- Right wall of a sensor cabin on a small survey vehicle. With roof and hood it forms a shell that lifts off a floor tray.
- Datum: vehicle's middle plane, axle midpoint (y, front negative), ground (z).
- Tray: its edge slopes outward at 45°, from x -200 at z 452 to x -231 at z 483. Screws for M4 come through the slope from outside at y -400, -150 and 220, 20 mm down from its upper edge.
- Hood: flat at z 632, edge at x -195. Roof: flat at z 717, edge at x -180, from y -115 to 135.
- Front and windscreen sheets lean back by 30°, the rear sheet leans forward by 35°. The front sheet's foot is at y -484, z 484; the other two start from the roof's ends.
- An antenna lead enters the tray's slope at y 31.5, z 464, in a grommet, and stays there when the shell lifts.
- Inside, a fanless 60 W computer needs air.
- Load: a share of a 0.9 kg lidar on the roof, at 2 g. 100 a year.

The shell has to lift straight off, so the wall ends in a flange that tucks in behind the tray's slope. It is 32 wide and folded in at 45°, and carries three M4 clinch nuts. The screws go in from outside, and no loose nut can fall among the electronics. A 24 mm notch at y 31.5 lets the flange rise past the antenna lead's grommet.

At the top two more folds lean inward to meet the hood and the roof. They stiffen the wall's upper edges and move the welds to the flat panels' rims. The load is small, so 1.9 mm 5052 aluminium is enough, laser-cut, bent, TIG-welded to its neighbours and powder-coated.

Two large windows give the computer its air. The front one is 63 high and the rear one 100. Between them stands a leaning post, about 41 mm wide, under the step from hood to roof. The windows are open, so rain can blow in.

The model, in CadQuery:

```python
"""Cabin side right."""

import math
import cadquery as cq

SHEET = 1.9
THICK = 4.76
SEAM = 0.08  # root gap of a welded corner
CLINCH = {4: (5.4, 7.9, 2), 5: (6.4, 8.7, 2), 6: (8.7, 11, 4)}  # self-clinching nut: hole, body, height
BODY_X = 270
DECK_Z = 407
RAIL = 40
RAIL_Z = DECK_Z + THICK
CABIN_Z = RAIL_Z + RAIL
CABIN_X, CABIN_FLOOR_X, CABIN_FRONT, WAIST_Z = 231, 200, -484, 484
HOOD_X, HOOD_Z, HOOD_SIDE_Z = 195, 632, 594
ROOF_X, ROOF_Z, ROOF_SIDE_Z, ROOF_FRONT, ROOF_REAR = 180, 717, 665, -115, 135
FRONT_RAKE, REAR_RAKE = 30, 35
HOOD_WINDOW = [(-412, 507), (-234, 507), (-200, 570), (-380, 570)]  # y, z
ROOF_WINDOW = [(-185, 510), (240, 510), (170, 610), (-133, 610)]
SHELL_FLANGE, SHELL_SCREWS, SHELL_SCREW_DOWN, SHELL_CORNER = 32, (-400, -150, 220), 20, 3
SIDE_NOTCH = 24
WING_Y = (-55, 118)
TRAY_EDGE_Z = CABIN_Z + CABIN_X - CABIN_FLOOR_X
ANTENNA_Y = sum(WING_Y) / 2
X, Y, Z = cq.Vector(1, 0, 0), cq.Vector(0, 1, 0), cq.Vector(0, 0, 1)


def ring(points):
    return list(zip(points, [*points[1:], points[0]]))


def facet(out, *corners):
    """A flat face of a sheet's outside: its corners, anticlockwise, and its normal, which lies toward out."""
    points = [cq.Vector(*c) for c in corners]
    normal = sum((a.cross(b) for a, b in ring(points)), cq.Vector()).normalized()
    return (points, normal) if normal.dot(out) > 0 else (points[::-1], normal * -1)


def meets(a, b, corners):
    """Whether the edge a-b lies along an edge of the facet with these corners."""
    way, length = (b - a).normalized(), (b - a).Length
    return any(
        way.cross(c - a).Length < 0.01
        and way.cross(d - a).Length < 0.01
        and min(length, (c - a).dot(way)) - max(0, (d - a).dot(way)) > 1
        for c, d in ring(corners)
    )


def trimmed(skin, name, pairs, t):
    """A facet's edges, each set back for its bend or seam: (start, end, neighbour, angle). At a seam the facet listed first covers the corner."""
    corners, normal = skin[name]
    names, lines = list(skin), []
    for a, b in ring(corners):
        way = (b - a).normalized()
        other = next((n for n in names if n != name and meets(a, b, skin[n][0])), None)
        angle = 0 if other is None else math.atan2(normal.cross(skin[other][1]).dot(way), normal.dot(skin[other][1]))
        if (name, other) in pairs or (other, name) in pairs:
            back = 2 * t * math.tan(angle / 2)
        elif angle > 0 and names.index(other) < names.index(name):
            back = t * max(math.sin(angle), math.tan(angle / 2)) + SEAM
        else:
            back = t * math.tan(max(angle - math.pi / 2, 0))
        shift = normal.cross(way) * back
        lines.append([a + shift, b + shift, other, angle, way])
    for first, second in ring(lines):
        turn = first[4].cross(second[4]).dot(normal)
        if abs(turn) > 1e-6:
            first[1] = second[0] = first[1] + first[4] * ((second[0] - first[1]).cross(second[4]).dot(normal) / turn)
    return [line[:4] for line in lines]


def folded(skin, pairs, t):
    """A sheet of thickness t behind the facets named in pairs: a wall for each facet, and a bend of inner radius t between each pair."""
    edges = {name: trimmed(skin, name, pairs, t) for name in dict.fromkeys(n for pair in pairs for n in pair)}
    sheet = cq.Workplane()
    for name, lines in edges.items():
        corners = []
        for (_, end, *_), (start, *_) in ring(lines):
            corners += [end] if (start - end).Length < 1e-6 else [end, start]
        outline = cq.Wire.makePolygon(corners, close=True)
        sheet = sheet.union(cq.Solid.extrudeLinear(outline, [], skin[name][1] * -t))
    for name, other in pairs:
        inward = skin[name][1] * -t
        a, b, _, angle = next(e for e in edges[name] if e[2] == other)
        c, d, *_ = next(e for e in edges[other] if e[2] == name)
        way = (b - a).normalized()
        start = a + way * max(0, (d - a).dot(way))
        end = a + way * min((b - a).Length, (c - a).dot(way))
        section = cq.Wire.makePolygon([start, end, end + inward, start + inward], close=True)
        centre = start + inward * 2
        sheet = sheet.union(cq.Solid.revolve(section, [], math.degrees(angle), centre, centre + way))
    return sheet


def both(half):
    """An outline from its half at +x."""
    return [*half, *((-p[0], *p[1:]) for p in half[::-1])]


def front_y(z):
    return CABIN_FRONT + (z - WAIST_Z) * math.tan(math.radians(FRONT_RAKE))


def screen_y(z):
    return ROOF_FRONT - (ROOF_Z - z) * math.tan(math.radians(FRONT_RAKE))


def rear_y(z):
    return ROOF_REAR + (ROOF_Z - z) * math.tan(math.radians(REAR_RAKE))


CABIN_REAR = rear_y(WAIST_Z)
SHELL_SCREW_Z = TRAY_EDGE_Z - SHELL_SCREW_DOWN / 2 ** 0.5


def cabin_skin(s):
    """The cabin's facets, with those of the side at s."""
    tuck_z, tuck = TRAY_EDGE_Z + SHEET * 2 ** 0.5, SHELL_FLANGE / 2 ** 0.5  # the sides tuck in behind the tray's chamfers

    def on(rake, half):
        return [(x, rake(z), z) for x, z in both(half)]

    def band(first, last, *rows):
        return [(s * x, first(z), z) for x, z in rows] + [(s * x, last(z), z) for x, z in rows[::-1]]

    foot = [(CABIN_X - SHELL_CORNER, WAIST_Z), (CABIN_X, WAIST_Z + SHELL_CORNER)]  # clears the tray's chamfers
    outline = [(front_y, tuck_z), (front_y, HOOD_SIDE_Z), (screen_y, HOOD_SIDE_Z), (screen_y, ROOF_SIDE_Z), (rear_y, ROOF_SIDE_Z), (rear_y, tuck_z)]
    return {
        "front": facet(Y * -1, *on(front_y, [*foot, (CABIN_X, HOOD_SIDE_Z), (HOOD_X, HOOD_Z)])),
        "screen": facet(Y * -1, *on(screen_y, [(HOOD_X, HOOD_Z), (CABIN_X, HOOD_SIDE_Z), (CABIN_X, ROOF_SIDE_Z), (ROOF_X, ROOF_Z)])),
        "rear": facet(Y, *on(rear_y, [*foot, (CABIN_X, ROOF_SIDE_Z), (ROOF_X, ROOF_Z)])),
        "hood": facet(Z, *both([(HOOD_X, front_y(HOOD_Z), HOOD_Z), (HOOD_X, screen_y(HOOD_Z), HOOD_Z)])),
        "roof": facet(Z, *both([(ROOF_X, ROOF_FRONT, ROOF_Z), (ROOF_X, ROOF_REAR, ROOF_Z)])),
        "side": facet(X * s, *[(s * CABIN_X, rake(z), z) for rake, z in outline]),
        "hood bevel": facet(X * s, *band(front_y, screen_y, (CABIN_X, HOOD_SIDE_Z), (HOOD_X, HOOD_Z))),
        "roof bevel": facet(X * s, *band(screen_y, rear_y, (CABIN_X, ROOF_SIDE_Z), (ROOF_X, ROOF_Z))),
        "tuck": facet(X * s, *band(lambda z: CABIN_FRONT + 8, lambda z: CABIN_REAR - 8, (CABIN_X, tuck_z), (CABIN_X - tuck, tuck_z - tuck))),
    }


s = -1

side = folded(cabin_skin(s), [("side", name) for name in ("hood bevel", "roof bevel", "tuck")], SHEET)

openings = (
    cq.Workplane("YZ")
    .polyline(HOOD_WINDOW).close()
    .polyline(ROOF_WINDOW).close()
    .moveTo(ANTENNA_Y, TRAY_EDGE_Z + 7 - SHELL_FLANGE)  # room for the antenna's lead
    .rect(SIDE_NOTCH, 2 * SHELL_FLANGE)
    .extrude(BODY_X, both=True)
)

# the tray's chamfer, looking out and down
chamfer = cq.Plane(
    origin=(s * (CABIN_FLOOR_X + SHELL_SCREW_Z - CABIN_Z), 0, SHELL_SCREW_Z),
    xDir=(0, 1, 0),
    normal=(s, 0, -1),
)
screw_holes = (
    cq.Workplane(chamfer)
    .pushPoints([(y, 0) for y in SHELL_SCREWS])
    .circle(CLINCH[4][0] / 2)
    .extrude(-3 * SHEET)
)

result = side.cut(openings).cut(screw_holes)
```
